The sheet-metal cover on an incubator's back is lower on one side, to leave a hand-operated port free. Where it steps down, an upright gap remains in its outer skin. Close that gap.

Measured from the upper face of the lower roof, and rearward from the flat panel the cover stands on:
- The gap runs from 0 up to the underside of the upper roof at 137 mm.
- It runs from the panel to the inside of the cover's rear wall at 75 mm. That wall is 1 mm thick and ends 1.5 mm short of the new outer face.
- The upper roof ends flush with the new outer face. The lower roof butts against it.
- The upper roof joins the rear wall in a bend of 1 mm inside radius.
- The port's centre is 42 mm away, so hands and wiping cloths meet this face: no steps or sharp edges.
- It carries no load, and must not hold the cover off the panel.
- Quantity: 3,000 a year.

Since this becomes part of the cover's skin, it is the same kind of sheet: 1 mm galvanised steel, laser cut, folded once, welded in and powder coated. Matching sheet welds easily and lets the seams be dressed flush.

The fold gives an 18 mm flange that lies behind the cover's rear wall and laps it by 16.5 mm. That locates the plate and leaves a flat strip to weld on. The other edges only meet their neighbours, so the outer face stays smooth near the port.

The lower end runs 3 mm below the lower roof's upper face, so the 1 mm roof has metal behind its whole edge when the seam is welded. At the top, the plate and its flange stop 1 mm short of the upper roof. Only the flat wall carries on to touch it, from 2 mm in front of the flange's outer face, which keeps the corner clear of the cover's bend. The edge at the panel stops 0.2 mm short, so the cover can still sit flat.

The part in CadQuery (millimetres):

```python
"""Step plate. The lower roof's upper face is z = STEP_Z, the panel is y = 0 with the rear toward -y, and the new outer face is x = STEP_X."""

import cadquery as cq

T = 1
COVER_D = 76
COVER_Z = (48, 862)
STEP_X, STEP_Z = 153, 724

top = COVER_Z[1]
front = T - COVER_D
bend = front + 2 * T

plate = (
    cq.Workplane("XY", origin=(0, 0, STEP_Z - 3))
    .moveTo(STEP_X - 18, front)
    .lineTo(STEP_X - 2 * T, front)
    .tangentArcPoint((STEP_X, bend), relative=False)
    .lineTo(STEP_X, -0.2)
    .lineTo(STEP_X - T, -0.2)
    .lineTo(STEP_X - T, bend)
    .tangentArcPoint((STEP_X - 2 * T, front + T), relative=False)
    .lineTo(STEP_X - 18, front + T)
    .close()
    .extrude(top - 2 - (STEP_Z - 3))
)

tab = cq.Workplane("XY", origin=(STEP_X - T, 3 - COVER_D, top - 2)).box(
    T, COVER_D - 3 - 0.2, 2 - T, centered=False
)

result = plate.union(tab)
```
